The column of a welding manipulator stands on a hollow welded pedestal. This part is the pedestal's top, and the column is bolted to it.

Angles are from one rib, seen from above.

- Below: a steel tube, 400 mm outside with 8 mm wall, and eight ribs, 15 mm thick, every 45 degrees from 0, reaching to radius 288 mm.
- Above: the column's round foot, 580 mm across. It has twelve 17.5 mm holes for M16 on a 530 mm circle, the first at 7.5 degrees, and holes for two 12 mm locating pins on the same circle at 22.5 and 202.5 degrees. Screws enter from above.
- Two cable looms pass up the middle, within 63 mm of the axis.
- Tilting moment 5.0 kN m, in any direction.
- The torch is 2.5 m out, so the seat must be parallel to the pedestal's foot.
- 20 a year.

The seat has to be flat after welding, so it cannot be finished as a loose plate. I laser-cut a ring from 25 mm S235, weld it to tube and ribs, and then face it parallel to the foot. Facing takes 3 mm and leaves 22 mm.

The outside is 580 mm, like the column's foot, and covers the rib ends. The 200 mm bore leaves 37 mm round the cables.

Twelve M16 threads go right through on the 530 mm circle. Starting at 7.5 degrees keeps every hole off the ribs; starting at 0 would put four of them over ribs. The most loaded screw sees 4 × 5.0 kN m / (12 × 0.53 m) = 3.1 kN, which is little for M16, and 22 mm gives more than one diameter of thread.

Two 12 mm holes are reamed for the pins in the same setting as the threads. Paint protects the rest.

The part in CadQuery (millimetres):

```python
"""Upper flange."""

import math
import cadquery as cq

FACED = 3  # stock on the seats of a weldment, for its bow (ISO 13920, class E)
DOWEL_D = 12


def circle_of(d, n, start=0):
    return [(d / 2 * math.cos(a), d / 2 * math.sin(a)) for a in (math.radians(start + 360 * k / n) for k in range(n))]


UPPER_FLANGE = (580, 25 - FACED)
FLANGE_BORE = 200
COLUMN_BOLTS, COLUMN_DOWELS = circle_of(530, 12, 7.5), circle_of(530, 2, 22.5)

d, t = UPPER_FLANGE
result = (
    cq.Workplane("XY")
    .circle(d / 2)
    .circle(FLANGE_BORE / 2)
    .extrude(t)
    .faces(">Z")
    .workplane(origin=(0, 0, t))
    .pushPoints(COLUMN_BOLTS)
    .hole(16)
    .faces(">Z")
    .workplane(origin=(0, 0, t))
    .pushPoints(COLUMN_DOWELS)
    .hole(DOWEL_D)
)
```
